The cast foot of a robot rests on four machined soles, and the welded plate below them is never faced. This part fills the gap under one sole, nominally 1 mm, so that all four come level within 0.2 mm. With the foot's centre as datum, a sole covers 350 to 428 mm outward and 76 mm to each side, with 14 mm corners. Two M24 bolts pass through at 400 mm radius, 7.5° either side of the sole's middle line, and some soles also have a 20 mm locating pin on that line at 400 mm. The bolts clamp with about 300 kN together. Water gets in from hosing. Four per robot, 4,000 a year.

The shim has to set height and nothing else. It is a flat piece, laser-cut from 1 mm stainless sheet. Cutting the same outline from sheets in 0.1 mm steps levels the soles within 0.2 mm. Stainless matters because rust in the joint would change its height and loosen the bolts.

The outline is that of the sole, 78 × 152 mm with 14 mm corners, so the whole machined face bears. After the holes, about 10,300 mm² remain, and 300 kN presses it with 29 MPa.

The bolt holes are 24.5 mm, so the bolts keep the shim in its place. The pin hole is 24 mm, 2 mm clear all round, so the shim never disturbs the locating pin. Every shim has that hole, so one shape serves all four soles.

CAD program (FreeCAD, mm):

```python
"""Foot shim."""

import math
import FreeCAD as App
import Part
from FreeCAD import Vector

Z = Vector(0, 0, 1)


def polar(radius, angle):
    return radius * math.cos(math.radians(angle)), radius * math.sin(math.radians(angle))


SHIM = 1  # one under each sole, picked in steps of 0.1 to level them within 0.2; the welded pedestal is too large to be faced
FOOT_BOLTS = tuple(Vector(*polar(400, 45 + 90 * k + s * 7.5), 0) for k in range(4) for s in (-1, 1))
FOOT_SLEEVES = (Vector(*polar(400, 45), 0), Vector(*polar(400, 225), 0))
SOLE_PAD = (350, 428, -76, 76, 14)


def slab(u0, u1, v0, v1, corner, thick):
    """A rectangular plate with rounded corners."""
    block = Part.makeBox(u1 - u0, v1 - v0, thick, Vector(u0, v0, 0))
    upright = [e for e in block.Edges if e.BoundBox.ZLength > thick / 2]
    return block.makeFillet(corner, upright)


def drill(spot, d):
    return Part.makeCylinder(d / 2, SHIM + 2, spot - Z)


turn = App.Rotation(Z, -45)
*bolts, pin = (turn.multVec(s) for s in (*FOOT_BOLTS[:2], FOOT_SLEEVES[0]))

foot_bolts = [drill(spot, 24.5) for spot in bolts]
guide_pin = drill(pin, 24)

result = slab(*SOLE_PAD, SHIM).cut([*foot_bolts, guide_pin])
Part.show(result)
```
